Each arm of an eight-armed cargo drone folds up 90 degrees for transport, and this piece is the hub's half of the joint. Distances run outward along the arm from the hub bracket's face, which has a 65 mm bore and four M5 threads at 64 x 62 mm. The 8 mm fold pin lies level across the arm at 92 mm, 12 mm above the axis. The arm's half has two lugs, 54.7 mm wide over all and rounded at 10 mm about the pin, and butts flat at 122 mm. A union nut, M80 x 1.5, comes back over the joint, engages from 77.5 to 88 mm and pulls with 7 kN. The rotor lifts with 240 N at 1,204 mm. Two 6.5 mm wires and a 3 mm lead pass through. It works outdoors; 400 a year.

Nearly everything here is round about the arm's axis, so the fork is turned from 7075-T6 and then milled for flange, slot and pin.

A 64.84 mm pilot centres it in the bracket, and a 6 mm flange takes four M5 screws. Their heads just pass outside the 80 mm thread. The neck is 65 mm outside and 62 inside, which leaves ample room for the wires. Beside the flange it carries 240 N x 1.196 m = 287 N m, or 62 MPa. A recess lightens the threaded ring.

Beyond the thread the nose is 77 mm, so the opened nut slides over it. A 55 mm slot takes the lugs with 0.3 mm of play. Above the pin its end lies at 82 mm, where the lugs come to rest and stop the folded arm.

The cheeks' upper corners are cut back at 45 degrees from pin height. Uncut, they would foul the arm's face as it swings up.

The part in CadQuery (millimetres):

```python
"""Hinge fork."""

import math
import cadquery as cq

LEAD_IN = 0.5
CLEAR = {3: 3.4, 4: 4.5, 5: 5.5, 6: 6.6, 8: 9}  # clearance holes, ISO 273
BRACKET_X = 420  # face that carries the fork
BRACKET_FACE = 4
FORK_SCREWS = (64, 62)  # across and up
FLANGE_T, FLANGE_R, FLANGE_BLEND = 6, 5, 2
FORK_RECESS = ((487, 66), (496, 71), 503)  # lightens the threaded ring: two steps as place and diameter, and their end
FORK_PILOT, PILOT_PLAY, FORK_NECK, FORK_BORE = 65, 0.16, 65, 62
NOSE_D, FORK_CONE = 77, (480, 495, 75)  # the neck widens toward the thread: from, to, diameter
LOCK_THREAD = 80
THREAD_X = (497.5, 508)
PIN_X = 512
PIN_Z = 12
PIN_D = 8
JOINT_X = 542  # where fork and socket meet
SLOT_W = 55
SLOT_BELOW = 510
SPOT = (12, 33)
CHEEK_Z, CHEEK_CUT = 12, 18  # the cheeks' upper corners are cut back at 45 degrees
EYE_R = 10


def half_section(outside, inside):
    """The sketch of a turned piece; both lines are (place along the axis, radius), in the same direction."""
    return cq.Workplane("XZ").polyline([*outside, *reversed(inside)]).close()


def fork_profile():
    """From the bracket's face."""
    tip, c = JOINT_X - BRACKET_X, LEAD_IN
    foot, knee, start, end = (x - BRACKET_X for x in (*FORK_CONE[:2], *THREAD_X))
    flange, pilot, neck, screw, nose = math.hypot(*FORK_SCREWS) / 2 + FLANGE_R, (FORK_PILOT - PILOT_PLAY) / 2, FORK_NECK / 2, LOCK_THREAD / 2, NOSE_D / 2
    outside = [(-BRACKET_FACE, pilot - c), (c - BRACKET_FACE, pilot), (0, pilot), (0, flange), (FLANGE_T, flange), (FLANGE_T, neck + FLANGE_BLEND), (FLANGE_T + FLANGE_BLEND, neck),
               (foot, neck), (knee, FORK_CONE[2] / 2), (start, screw), (end, screw), (end + screw - nose, nose), (tip - 1, nose), (tip, nose - 1)]
    (near, narrow), (step, wide) = ((x - BRACKET_X, d / 2) for x, d in FORK_RECESS[:2])
    far, bore = FORK_RECESS[2] - BRACKET_X, FORK_BORE / 2
    return outside, [(-BRACKET_FACE, bore), (near, bore), (near, narrow), (step, narrow), (step, wide), (far, wide), (far, bore), (tip, bore)]


def flange_outline():
    width, height = (size + 2 * FLANGE_R - 0.4 for size in FORK_SCREWS)
    return cq.Sketch().rect(width, height).vertices().fillet(FLANGE_R)


tip, pin = JOINT_X - BRACKET_X, PIN_X - BRACKET_X
fork = half_section(*fork_profile()).revolve(360, (0, 0, 0), (1, 0, 0))

flange = cq.Workplane("YZ").placeSketch(flange_outline()).extrude(FLANGE_T)
fork = fork.cut(cq.Workplane("YZ").circle(NOSE_D).extrude(FLANGE_T).cut(flange))
fork = fork.cut(cq.Workplane("YZ").rarray(*FORK_SCREWS, 2, 2).circle(CLEAR[5] / 2).extrude(FLANGE_T))

# the slot's end stops the folded arm
slot_above = cq.Workplane("XY").box(tip, SLOT_W, NOSE_D, centered=(False, True, False)).translate((pin - EYE_R, 0, 0))
slot_below = cq.Workplane("XY").box(tip, SLOT_W, NOSE_D, centered=(False, True, False)).translate((SLOT_BELOW - BRACKET_X, 0, -NOSE_D))
fork = fork.cut(slot_above).cut(slot_below)

cheek_corners = (
    cq.Workplane("XZ")
    .polyline([(tip, CHEEK_Z), (tip, CHEEK_Z + CHEEK_CUT), (tip - CHEEK_CUT, CHEEK_Z + CHEEK_CUT)])
    .close()
    .extrude(NOSE_D, both=True)
)
fork = fork.cut(cheek_corners)

pin_hole = cq.Workplane("XZ").center(pin, PIN_Z).circle(PIN_D / 2 - 0.01).extrude(NOSE_D / 2, both=True)
spot_face = cq.Workplane("XZ").workplane(offset=SPOT[1]).center(pin, PIN_Z).circle(SPOT[0] / 2).extrude(10)
fork = fork.cut(pin_hole).cut(spot_face)

result = fork
```
